- Hangs a spray pump and its flow meter under the sloping floor of a drone's tank.
- Datum: the middle of the pump's mounting face; x along the pump's ports, in mm.
- Tank: four M4 inserts at (±42, ±36), which may stray 0.8. They are met by 12 mm washers.
- Pump: face 64 x 52, M4 threads at (±26, ±20), port axis at y = -18, ending at x = 46.
- Flow meter: 60 long, in line with the port, M4 threads at (80, -18) and (100, -18). A short straight hose joins the two.
- The tank is hollowed 3 over the screw heads of pump and meter.
- Load: 415 g at 3 g, 12 N in all, with vibration.
- Leaks and washing.
- 2,000 a year.

All the fixings lie in one plane and 12 N is little, so a flat plate will do. It is laser-cut from 2 mm aluminium sheet and anodised against the spray; there is no tool to pay for at 2,000 a year.

The main plate is 102 x 90 mm. An arm 28 mm wide runs out to x = 108 and carries the flow meter. With pump and meter on one plate their ports stay in line, whatever the tank's moulding does, and the hose between them needs only to span 14 mm.

The four holes toward the tank are 6 mm for M4 screws. That gives 1 mm each way for inserts that stray by 0.8 mm, and the 12 mm washers cover the holes. The washers clear the pump's body by 4 mm in x, so a key reaches these screws with the pump in place. Pump and meter have 4.5 mm holes. A window of 30 x 56 mm in the middle saves 9 g.

CAD program (OpenSCAD, mm):

```openscad
// Pump bracket.

$fn = 96;

PUMP_INSERTS = [42, 36];
FLOAT = 2;
SHEET_T = 2;

PUMP_SCREWS = [26, 20];
PUMP_PORT = [46, -18];
METER_X = 90;
METER_SCREWS = [for (way = [1, -1]) [METER_X + way * 10, PUMP_PORT[1]]];

function corners(x, y) = [[x, y], [-x, y], [-x, -y], [x, -y]];

// Rounds the outer and the inner corners of a profile.
module fillet_corners(r) {
    offset(r = r) offset(delta = -r)
        offset(r = -r) offset(delta = r)
            children();
}

module rounded_rectangle(width, height, r) {
    offset(r = r)
        square([width - 2 * r, height - 2 * r], center = true);
}

module pump_bracket() {
    x = PUMP_INSERTS[0];
    y = PUMP_INSERTS[1];

    linear_extrude(height = SHEET_T)
        difference() {
            fillet_corners(6)
                polygon([
                    [-x - 9, -y - 9],
                    [x + 9, -y - 9],
                    [x + 9, -y + 4],
                    [METER_X + 18, -y + 4],
                    [METER_X + 18, -4],
                    [x + 9, -4],
                    [x + 9, y + 9],
                    [-x - 9, y + 9]
                ]);

            for (p = corners(x, y))
                translate(p) circle(d = 4 + FLOAT);

            for (p = concat(corners(PUMP_SCREWS[0], PUMP_SCREWS[1]), METER_SCREWS))
                translate(p) circle(d = 4.5);

            rounded_rectangle(30, 56, 6);
        }
}

pump_bracket();
```
